- Joins a 100 mm chuck to a lathe spindle. Distances run forward from the spindle's seat face.
- Spindle: seat 48 mm across, register 33.99 mm to 8 mm, thread M33 × 1.5 from 10.5 to 20.5 mm.
- Chuck back: 72 mm recess, 3.5 mm deep to a cover that must not touch the spindle; three M8 × 20 screws on 84 mm.
- The fixed housing tube, 82.5 mm outside and 62 mm inside, ends at 2.5 mm. The bearing in it ends at -3.5 mm. Chips must stay out.
- Loads: 33 N m of tilt, 7.2 N m of torque, and braking that tends to unscrew it. It is tightened to 60 N m.
- Work must run true within 0.1 mm, at up to 2,500 rpm.
- 1,000 a year.

The two fits that centre the chuck are both on this piece, so it is turned from C45 and its fits are ground, the face and step on its own spindle. The 34 mm bore and the 71.99 mm step each have 0.01 mm of play.

The chuck's face lies 17.5 mm ahead of the seat. The spindle then ends 0.5 mm short of the cover.

A 61.4 mm hub reaches over the seat into the housing and leaves a 0.3 mm gap against chips. Its 52 mm skirt bore clears the seat's rim.

The disc is 13.5 mm thick. The screw heads are sunk 8.5 mm, because the tube's end is only 1.5 mm behind and proud heads would strike it.

Against braking, two radial M6 holes take set screws that press soft pads on the thread. They lie opposite each other, which keeps the balance.

CAD program (build123d, mm):

```python
"""Flange. z = 0 is the face that carries the chuck, 17.5 mm ahead of the spindle's seat face; z points forward.

BEARING_X, COLLAR_X and CHUCK_X are counted from the middle of the housing tube, 37.5 mm behind the seat face.
"""

from build123d import *

BEARING_D = 62
BEARING_X = 34  # the bearing's front face
SHIELD_D, SHIELD_GAP = BEARING_D - 0.6, 1  # the hub closes the housing tube's end as a gap seal, and stops this gap short of the bearing
COLLAR_D, COLLAR_X = 48, 37.5
REGISTER_D = 34
REGISTER_L = 8
NOSE_D = 33
SNUG = 0.01
EDGE = 0.5
SET_D = 6
SET_HOLE = 6.6
SET_THREAD_R = 27.5
CHUCK_D = 100
CHUCK_X = 55
FLANGE_T = 13.5
RIM_EDGE = 0.8
RECESS_D = 72
SPIGOT_H = 3
BOLT_CIRCLE = 84
BOLT_ANGLES = range(75, 360, 120)
BOLT_HOLE, BOLT_SINK_D, BOLT_SINK = 9, 13.5, 8.5
HUB_Z = COLLAR_X - CHUCK_X
SKIRT_BORE, SKIRT_Z = COLLAR_D + 4, BEARING_X + SHIELD_GAP - CHUCK_X  # the hub reaches over the collar
THREAD_Z = HUB_Z + REGISTER_L + 1
LOCK_ANGLES, LOCK_Z = (155, 335), -5  # opposite, so that their thrusts cancel and the flange is in balance


def polar(r, angle):
    return Vector(r, 0).rotate(Axis.Z, angle)


BOLTS = [polar(BOLT_CIRCLE / 2, angle) for angle in BOLT_ANGLES]


def radial(r, angle, z):
    """A place at radius r whose z points away from the axis."""
    return Rot(Z=angle) * Pos(r, 0, z) * Rot(Y=90)


def half_section(points):
    """The face through (r, z) points, to be revolved about Z."""
    return Face(Wire.make_polygon([(r, 0, z) for r, z in points]))


def band(d, z0, z1, edge0=0, edge1=0):
    """(r, z) points of one diameter from z0 to z1, with chamfers; a bore's are negative."""
    r, way = d / 2, 1 if z1 > z0 else -1
    points = [(r - edge0, z0), (r, z0 + way * abs(edge0)), (r, z1 - way * abs(edge1)), (r - edge1, z1)]
    return list(dict.fromkeys(points))


with BuildPart() as flange:
    revolve(half_section([
        *band(SKIRT_BORE, HUB_Z, SKIRT_Z),
        *band(SHIELD_D, SKIRT_Z, -FLANGE_T, EDGE),
        *band(CHUCK_D, -FLANGE_T, 0, RIM_EDGE, RIM_EDGE),
        *band(RECESS_D - SNUG, 0, SPIGOT_H, 0, EDGE),
        *band(NOSE_D, SPIGOT_H, THREAD_Z),
        *band(REGISTER_D, THREAD_Z, HUB_Z, 0, -EDGE)]))
    with Locations(Pos(Z=-FLANGE_T)), Locations(BOLTS), Locations(Rot(X=180)):
        CounterBoreHole(BOLT_HOLE / 2, BOLT_SINK_D / 2, BOLT_SINK)
    with Locations([radial(CHUCK_D / 2, angle, LOCK_Z) for angle in LOCK_ANGLES]):
        CounterBoreHole(SET_D / 2, SET_HOLE / 2, CHUCK_D / 2 - SET_THREAD_R, CHUCK_D / 2)

result = flange.part
```
